The crane's travel gearmotor sits on the wheel axle and would spin round it if nothing held its torque arm. Your part reaches out from the wheel housing and carries the hanger that holds this arm.

Datum: the axle's centre at the housing's outer face; x outward, z up.
- The housing's side plate, 19 thick, is flat up to z = 299.
- The hanger is a 25.4 plate, 50 wide at its top edge, at x = 205 to 230. That edge is at z = 221, and its middle lies 190 from the axle toward the crane's end.
- The hanger's pin is loaded at x = 290, z = 85, with up to 6.4 kN, mainly vertical and in both directions.

The gear case reaches up to z = 215; cabinet bearers begin at z = 309. We need 20 a year.

This is a short cantilever with some twist, since the pin hangs well below it. A closed section suits both, so it is square tube in S355, 76.2 × 6.35.

At the housing the load makes 6.4 kN × 0.29 m = 1.9 kN m, and the tube's own 34,500 mm³ would keep that to about 54 MPa. That is ample for the tube, but not for the weld, which sees the load reverse at every start and stop. The stress there would swing by 108 MPa; a fillet seam round a tube's end stands about 40 MPa for two million swings, and 108 MPa for only about 100,000. So the beam has two gussets of 9.53 plate, which lap the lower half of the tube's sides, run 190 out from the housing and reach 120 below the tube there. They raise the section there to 133,000 mm³, which brings the stress at the housing down to 14 MPa, a swing of 28. Where they end, 100 short of the load, the tube alone carries 0.64 kN m, which makes 19 MPa, a swing of 37.

The tube fits the gap in height. With its underside on the hanger's top edge, it ends at z = 298, just within the side plate and 11 below the bearers. That leaves less than 2 of plate above it, too little for a fillet along the top wall, which still sees 12 MPa. So the end of that wall is bevelled, 5 deep at 45°, and butt-welded to the plate. The tube is sawn square to 495, so it runs on past the hanger, and has a 6 mm hole at mid-length. One sawn length with one hole, a bevel and two gussets suits 20 a year.

CAD program (build123d, mm):

```python
"""Torque beam, with two gussets at the housing.

z runs outward from the housing and y up; the origin is the middle of the tube's inner end, 260 above the axle and 190 from it toward the crane's end.
"""

from build123d import *

Y = Vector(0, 1, 0)
Z = Vector(0, 0, 1)
CUT = Mode.SUBTRACT
BOTH = (-1, 1)
T6 = 6.35
T10 = 9.53
VENT_D = 6  # vent for tubes that are welded shut; this one is open at its outer end and could do without
HOUSING_W = 340
TORQUE_TUBE = 76.2
TORQUE_REACH = 665
GUSSET_L = 190  # ends 15 short of the hanger
GUSSET_DROP = 120  # below the tube, at the housing
BEVEL = 5  # for the top wall's butt weld; there is no room for a fillet above it


def tube_section(w, h, wall):
    with BuildSketch() as sketch:
        RectangleRounded(w, h, 2 * wall)
        RectangleRounded(w - 2 * wall, h - 2 * wall, wall, mode=CUT)
    return sketch.sketch


def outline(points, plane=Plane.XY):
    """A polygon, from its corners in anticlockwise order."""
    with BuildSketch(plane) as sketch:
        Polygon(*points, align=None)
    return sketch.sketch


def rod(d, length, at=(0, 0, 0), way=Z, mode=Mode.ADD):
    with Locations(Plane(at, z_dir=way)):
        Cylinder(d / 2, length, align=(Align.CENTER, Align.CENTER, Align.MIN), mode=mode)


w = TORQUE_TUBE
h = TORQUE_TUBE
wall = T6
length = TORQUE_REACH - HOUSING_W / 2

with BuildPart() as part:
    extrude(tube_section(w, h, wall), length)
    rod(VENT_D, wall, (0, h / 2, length / 2), -Y, CUT)
    # the bevel's cutter stands 1 proud of the tube's end and top
    extrude(outline([(h / 2 - BEVEL - 1, -1), (h / 2 + 1, -1), (h / 2 + 1, BEVEL + 1)], Plane.YZ), w, both=True, mode=CUT)
    for s in BOTH:  # gussets, which lap the lower half of the tube's sides
        extrude(outline([(0, 0), (0, GUSSET_L), (-h / 2, GUSSET_L), (-h / 2 - GUSSET_DROP, 0)], Plane.YZ.offset(s * (w + T10) / 2)), T10 / 2, both=True)

result = part.part
```
